- A tubular cage protects the top of a 423 kg mower. Its four feet stand on 3 mm steel plates, and this part lets each foot be bolted down from beneath.
- Tube: 38 mm outside, 2 mm wall, of weldable mild steel, cut square at the foot.
- Bolt: M12 x 30, in line with the tube, through a 2.5 mm washer and the 3 mm plate.
- The foot has to stand flat on the plate.
- Load: if the mower rolls over, one foot may be pulled with its whole weight, 4.2 kN.
- Outdoors, with engine vibration.
- Quantity: 1,200 a year.

Nobody can get a nut into a closed tube, so the thread has to be part of the foot. A plug turned from S235 bar welds readily to the tube and takes an M12 thread right through.

The tube's bore is 34 mm; the plug is 33.7 mm, loose enough to slide in despite the tube's tolerance. The bolt has 30 - 2.5 - 3 = 24.5 mm left for the thread, so the plug is 25 mm long and uses all of it. At 4.2 kN the M12 bolt carries 4,200 / 84 = 50 MPa, and two diameters of thread in mild steel outlast it.

At the foot end a 2 mm chamfer forms a groove against the tube. The weld lies in this groove instead of standing proud, and the foot sits flat. The 1 mm chamfer at the other end leads the plug into the tube.

CAD program (CadQuery, mm):

```python
"""Cage plug."""

import cadquery as cq

CAGE_D = 38
CAGE_WALL = 2
PLUG_L = 25

result = (
    cq.Workplane("XY")
    .circle(CAGE_D / 2 - CAGE_WALL - 0.15)
    .extrude(PLUG_L)
    .faces("<Z").edges().chamfer(2)
    .faces(">Z").edges().chamfer(1)
    .faces(">Z").workplane(origin=(0, 0, PLUG_L))
    .hole(2 * 6)
)
```
